- Job: lead all the air that a fan draws through the fins of a heat sink in a bench instrument.
- Datum: fan centre, on the inside face of the rear sheet wall; z runs forward.
- Fan: 60 × 60 × 25, screwed to the wall. Its leads leave at x = 30, y = -22, 2.5 from the wall.
- Wall: 1.5 thick, with 3.4 holes at x = ±42, y = 0 for 2.9 × 9.5 tapping screws from outside.
- Fins: 70.5 wide, from y = -16.6 to 17.4. Their ends stand at z = 54.3 and move away forward when a drawer opens.
- A drip tray's tongue, 63 wide with its underside at y = -21.4, reaches back to z = 47.7 and needs support.
- Room: beyond z = 17, x = ±39; connectors below reach y = -34.
- Sink at 85 °C at worst; flame-rated.
- 1,500 a year.

The duct has to enclose the fan, stop just short of a moving sink and carry the tray's tongue. I make it a moulded cup in PC-ABS V0 with 1.8 mm walls, open at the wall and parted at that rim, so it needs no slides.

It is 75 × 66 at the rim, which passes the 60 mm fan, and tapers by 1 degree for release. At 53.3 long it ends 1 mm from the fins, so little air slips past them and nothing rubs.

The cup's floor has a window of 68.5 × 38.8, from the tray's underside to the sink's base. Its lower edge is the sill under the tongue. Two ears, 9 deep with 2.4 pilot holes, take the tapping screws. A notch in the rim lets the fan's leads out.

The model, in CadQuery:

```python
"""Duct."""

import cadquery as cq

PILOT = 2.4
DRAFT = 0.6
PLATE_Z = 92
BOARD_T = 1.6
SINK_T = 8
SINK_Z = PLATE_Z - BOARD_T
FLOOR_Z = 8
STANDOFF = 6
MAIN_Z = FLOOR_Z + STANDOFF
TRAY_POST_L = 28
FAN_Z = 65
DUCT, DUCT_L, DUCT_WALL, DUCT_EAR_X = (75, 66, 4), 53.3, 1.8, 42
TRAY_Z = MAIN_Z + BOARD_T + TRAY_POST_L


def grown(outline, by):
    return outline[0] + 2 * by, outline[1] + 2 * by, outline[2] + by


def rounded(width, height, radius):
    return cq.Sketch().rect(width, height).vertices().fillet(radius)


def duct_room():
    room = (
        cq.Workplane("XY")
        .placeSketch(rounded(*grown(DUCT, -DUCT_WALL)))
        .extrude(DUCT_L - DUCT_WALL, taper=1)
    )
    # notch for the fan's leads
    notch = cq.Workplane("XY").moveTo(DUCT[0] / 2, -22).rect(8, 7).extrude(9, taper=5)
    return room.union(notch)


ear_points = [(-DUCT_EAR_X, 0), (DUCT_EAR_X, 0)]
ear_outline = (
    cq.Sketch()
    .rect(2 * DUCT_EAR_X, DUCT_WALL)
    .push(ear_points)
    .circle(3.2)
    .reset()
    .clean()
)
ears = cq.Workplane("XY").placeSketch(ear_outline).extrude(9, taper=DRAFT)

# faces the fins; its sill carries the drip tray
mouth_h = SINK_Z - SINK_T - TRAY_Z
mouth = (
    cq.Workplane("XY", origin=(0, TRAY_Z - FAN_Z - 0.1 + mouth_h / 2, DUCT_L))
    .placeSketch(rounded(DUCT[0] - 6.5, mouth_h, 2))
    .extrude(-DUCT_WALL, taper=3)
)

duct = (
    cq.Workplane("XY")
    .placeSketch(rounded(*DUCT))
    .extrude(DUCT_L, taper=1)
    .union(ears)
    .cut(duct_room())
    .cut(mouth)
)

pilots = cq.Workplane("XY").pushPoints(ear_points).circle(PILOT / 2).extrude(DUCT_L, both=True)

result = duct.cut(pilots)
```
